Under the outer arm of a cleanroom robot, this part encloses the turning end of the tool spindle and carries the top of a bellows. With z from its rim and x away from the elbow, the spindle is 74 mm across down to z −17, 62 down to −26 and 42 below that; the bellows' cuff, 58 inside and 13 long, is clamped round its lower end at z −50, an 18 mm vent in the arm at x −69 must open into it, and fins on the arm begin at x −125. Four M4 screws from below, at (0, ±49) and (−72, ±36), run in sleeves 6 across that reach from 1 above the rim to z −3, the front must show the spindle's zero position, and 400 a year are needed, to be wiped with alcohol.

The load is light and the shape has to be smooth and tight, so it is one ABS moulding, gated at the rim. Walls are 2.5 mm with 1 to 3° of draft on the sides.

- A drum 88 mm across surrounds the spindle. Below a small step at z −18 it narrows, and about 2 mm still stays free round the 74 mm part.
- The drum's floor is at z −31, which leaves 2.5 mm under the 62 mm flange.
- The neck is 58 mm outside, to suit the cuff, and 19 mm long for its 13. Inside, it clears the 42 mm part by more than 5 mm.
- A lobe of 25 mm radius at x −93 covers the vent and ends at x −118, short of the fins. A sloping keel joins it to the drum.
- The ears are 3 mm thick, so the sleeves carry the screws' load and leave a 1 mm gap for a seal.
- A shallow groove down the front marks zero.

CAD program (CadQuery, mm):

```python
"""Teal housing."""

from math import acos, cos, degrees, hypot, radians, sin, tan
import cadquery as cq

DOWN = (0, 0, -1)


def polar(r, angle):
    return (r * cos(radians(angle)), r * sin(radians(angle)))


def both_sides(spots, z):
    return [(x, side * y, z) for x, y in spots for side in (1, -1)]


LIMITER_HOLE = 6.2
NECK_D = 58
TEAL_R, TEAL_WALL, TEAL_DRAFT, TEAL_STEP, TEAL_H, NECK_Z = 44, 2.5, 2, 18, 31, 50
LOBE_X, LOBE_R, LOBE_H, LOBE_ROOT, KEEL_R, KEEL_FROM, KEEL_SLOPE = -93, 25, 14, 42.5, 15, -50, 17
TEAL_MARK_Z, TEAL_MARK_R, TEAL_MARK_DEPTH = 9, 1.3, 0.8  # at the spindle's zero the flat on its tool end faces this groove
TEAL_EARS = [(0, 49), (-72, 36)]
EAR_R = 6
EAR_T = 3


def chamfered(section):
    """A half section (r, z, chamfer) as its plain corners."""
    corners = []
    for before, (r, z, *edge), after in zip([section[-1], *section], section, [*section[1:], section[0]]):
        for a, b, *_ in (before, after) if edge else ():
            part = edge[0] / hypot(a - r, b - z)
            corners.append((r + (a - r) * part, z + (b - z) * part))
        if not edge:
            corners.append((r, z))
    return corners


def upright(section):
    return cq.Workplane("XZ").polyline(chamfered(section)).close()


def link_plan(r0, r1, length):
    """Two circles and their tangents."""
    lean = degrees(acos((r0 - r1) / abs(length)))
    way = 1 if length > 0 else -1
    (a, b), (c, d) = polar(r0, lean), polar(r1, lean)
    return (
        cq.Workplane("XY")
        .moveTo(way * a, b)
        .threePointArc((-way * r0, 0), (way * a, -b))
        .lineTo(length + way * c, -d)
        .threePointArc((length + way * r1, 0), (length + way * c, d))
        .close()
    )


def teal_body(wall=0):
    """The teal housing as a solid, or the room in it."""
    lean = tan(radians(TEAL_DRAFT))
    waist, floor = TEAL_R - 2.2 - wall, wall - TEAL_H
    drum = [(0, 0), (TEAL_R - wall, 0), (TEAL_R - wall - (TEAL_STEP - wall) * lean, wall - TEAL_STEP, 0.6), (waist - 0.3, wall - TEAL_STEP), (waist - 1, floor, 1.5 - wall / 3),
            (NECK_D / 2 + 0.3 - wall, floor), (NECK_D / 2 - wall, -NECK_Z), (0, -NECK_Z)]

    rise = wall / cos(radians(KEEL_SLOPE)) - TEAL_H + 1
    slope = tan(radians(KEEL_SLOPE))
    below = upright([
        (KEEL_FROM + 20, rise - 20 * slope),
        (KEEL_FROM - 80, rise + 80 * slope),
        (KEEL_FROM - 80, -NECK_Z),
        (KEEL_FROM + 20, -NECK_Z),
    ]).extrude(TEAL_R, both=True)
    keel = (
        link_plan(TEAL_R - 5 - wall, KEEL_R - wall, LOBE_X)
        .extrude(-(TEAL_H - 1 - wall), taper=TEAL_DRAFT)
        .cut(below)
    )

    body = (
        link_plan(LOBE_ROOT - wall, LOBE_R - wall, LOBE_X)
        .extrude(-(LOBE_H - wall), taper=TEAL_DRAFT)
        .faces("<Z").edges().fillet(3.5 - wall)
        .union(upright(drum).revolve(360, (0, 0, 0), (0, 1, 0)))
        .union(keel)
    )
    for top, foot in () if wall else (((TEAL_R - TEAL_MARK_Z * lean, -TEAL_MARK_Z), drum[2]), drum[3:5]):
        start = cq.Vector(top[0] + TEAL_MARK_R - TEAL_MARK_DEPTH, 0, top[1])
        way = cq.Vector(foot[0] - top[0], 0, foot[1] - top[1])
        body = body.cut(cq.Workplane(obj=cq.Solid.makeCylinder(TEAL_MARK_R, way.Length + 1, start, way)))
    return body


def teal_outside():
    outside = teal_body()
    for x, y in TEAL_EARS:
        ears = (
            cq.Workplane("XY")
            .moveTo(x, 0)
            .slot2D(2 * y + 2 * EAR_R, 2 * EAR_R, 90)
            .extrude(-EAR_T, taper=TEAL_DRAFT)
        )
        outside = outside.union(ears)
    return outside


def teal_pins():
    return [
        cq.Solid.makeCone(LIMITER_HOLE / 2 + 0.1, LIMITER_HOLE / 2, EAR_T, cq.Vector(*spot), cq.Vector(*DOWN))
        for spot in both_sides(TEAL_EARS, 0)
    ]


housing = teal_outside().cut(teal_body(TEAL_WALL))
for pin in teal_pins():
    housing = housing.cut(cq.Workplane(obj=pin))

result = housing
```
